Design the socket that grips the pin in a solar connector. The pin is 4.0 mm in diameter and brings 30 A.

Measure from the socket's front end, x = 0, along the pin's axis. The pin arrives through a 4.3 hole in the housing just ahead of that. The housing's bore round the socket is 5.5, with two flats 5.3 apart. At the rear, two parallel copper walls, 4.9 apart and 0.6 thick, run from x 15.6 to 19.0, centred on the axis. The socket is joined to them there and passes its current on.

It must keep its grip for years at -40 to +85 °C. Metals that both spring and conduct well are dear, so use little. We build 1,000,000 connectors a year, with one socket in each.

Grip without set is the point here, so the strip is hard beryllium copper, only 0.4 thick. A progressive die blanks and bends the leaves and folds the sleeve round, leaving an open seam.

The sleeve has eight sides, 4.1 across inside, which clears the pin, and 4.9 outside. Two of its flats lie against the copper walls and are welded there.

Each side carries one leaf, 1.3 wide. Their crests stand 3.6 across, so the pin lifts each by 0.2 mm. Over 5.2 mm of free length that gives 3 x 135,000 x 0.0069 x 0.2 / 5.2³ = 4 N per leaf, at about 600 MPa. Together the leaves have 4.2 mm² for the current. Their front 0.7 mm flares outward to lead the pin in, and still clears the housing's flats when the pin is home. The finish is tin, applied after welding.

CAD program (build123d, mm):

```python
"""Contact band. Its front end lies at x = -14.4 here: add 14.4 to get the brief's x."""

from build123d import *

SOCKET_X = -14.4
BAND_T, BAND_SIDES, BAND_R, BAND_BEND_R, BAND_END = 0.4, 8, 2.05, 0.8, 4.2
LEAF_W, LEAF_ROOT, LEAF_RUN, LEAF_SAG, FLARE_L, FLARE_RISE = 1.3, 0.5, 4.7, 0.25, 0.7, 0.18
SLEEVE_X = SOCKET_X + FLARE_L + LEAF_RUN + LEAF_ROOT


def outline(points, plane=Plane.XY):
    with BuildSketch(plane) as sketch:
        with BuildLine():
            Polyline(*points, close=True)
        make_face()
    return sketch.sketch


def across(x):
    return Plane.YZ.offset(x)


def around(count):
    return Locations(*[Rot(X=360 * k / count) for k in range(count)])


crest = SOCKET_X + FLARE_L
arch = [(SLEEVE_X, -BAND_R), (crest + LEAF_RUN, -BAND_R), (crest, LEAF_SAG - BAND_R), (SOCKET_X, LEAF_SAG - FLARE_RISE - BAND_R)]
with BuildPart() as band:
    with BuildSketch(across(SLEEVE_X)):
        with BuildSketch(mode=Mode.PRIVATE) as bore:
            RegularPolygon(BAND_R, BAND_SIDES, major_radius=False, rotation=180 / BAND_SIDES)
            fillet(bore.vertices(), BAND_BEND_R)
        offset(bore.sketch, BAND_T)
        add(bore.sketch, mode=Mode.SUBTRACT)
        Rectangle(BAND_T, 2 * BAND_R, rotation=180 / BAND_SIDES, align=(Align.CENTER, Align.MIN), mode=Mode.SUBTRACT)  # open seam
    extrude(amount=BAND_END - SLEEVE_X)
    leaf = extrude(outline(arch + [(x, z - BAND_T) for x, z in arch[::-1]], Plane.XZ), LEAF_W / 2, both=True, mode=Mode.PRIVATE)
    with around(BAND_SIDES):
        add(leaf)

result = band.part
```
